A liquid crystal display in a mower's control panel needs a clear cover that keeps rain and fingers off its glass. The panel has an opening of 63 x 32 mm with 1.5 mm corners, all of which must stay readable. Around it the panel can be stepped down to carry your part. A thin trim film, with an opening of the same size, will be bonded over the top. Take the film's underside as datum: the display's glass lies 1.9 mm below it and must never be touched, even when a fingertip presses the middle with 5 N. There is free room for 8 mm beyond the opening on every side. The panel sits in sun and rain. One goes into each machine, 20,000 a year.

What sets the thickness is the fingertip. A clear polycarbonate sheet of 0.8 mm leaves 1.9 - 0.8 = 1.1 mm above the glass. Taken as a plate resting on its edges, it bends 0.18 x 5 x 32² / (2,300 x 0.8³) = 0.8 mm under 5 N, so it stays clear. At 0.5 mm the same sum gives 3.2 mm, with only 1.4 mm free. That overstates it, because a sheet that bends so far past its own thickness also stretches and stiffens, but it leaves no clearance to rely on.

Polycarbonate also doesn't shatter when something falls on it, as glass would. In the sun the plain grade yellows and turns brittle, though, so the sheet must be a UV-stabilised one for outdoor use.

The window is 68 x 37 mm. That is 2.5 mm more than the opening on every side, which gives the panel's step something to carry and the film something to hold. The corners have a 4 mm radius, so the lap is even all round. A steel-rule die cuts the outline from clear sheet.

The model, in build123d:

```python
"""Display window. Its underside lies on z = 0, so the film's underside is at z = 0.8; the opening's middle is at x = 0, y = 57."""

import math
from build123d import *

def rect(x0, x1, y0, y1, radius=0):
    return [(x0, y0, radius), (x1, y0, radius), (x1, y1, radius), (x0, y1, radius)]


def centred(x, y, width, length, radius):
    return rect(x - width / 2, x + width / 2, y - length / 2, y + length / 2, radius)


def outline(corners, z=0, grow=0):
    """A closed line through corners (x, y, radius), listed anticlockwise, grown outward."""
    points, stops, edges = [Vector(c[0], c[1], z) for c in corners], [], []
    for k, (corner, p) in enumerate(zip(corners, points)):
        a, b = (p - points[k - 1]).normalized(), (points[(k + 1) % len(points)] - p).normalized()
        turn, out = math.atan2(a.cross(b).Z, a.dot(b)), Vector((a + b).Y, -(a + b).X).normalized()
        p += out * (grow / math.cos(turn / 2))
        radius = max(corner[2] + (grow if turn > 0 else -grow), 0.3) if corner[2:] and corner[2] else 0
        reach, crown = radius * math.tan(abs(turn) / 2), radius / math.cos(turn / 2) - radius
        stops.append((p - a * reach, p - out * math.copysign(crown, turn), p + b * reach))
    for stop, after in zip(stops, stops[1:] + stops[:1]):
        if stop[0] != stop[2]:
            edges.append(Edge.make_three_point_arc(*stop))
        edges.append(Edge.make_line(stop[2], after[0]))
    return Wire(edges)


DISPLAY_Y = 57
DISPLAY_SIZE = (63, 32)
WINDOW_T = 0.8
WINDOW_LAP = 2.5
DISPLAY = centred(0, DISPLAY_Y, *DISPLAY_SIZE, 1.5)

with BuildPart() as window:
    extrude(Face(outline(DISPLAY, 0, WINDOW_LAP)), WINDOW_T, dir=(0, 0, 1))

result = window.part
```
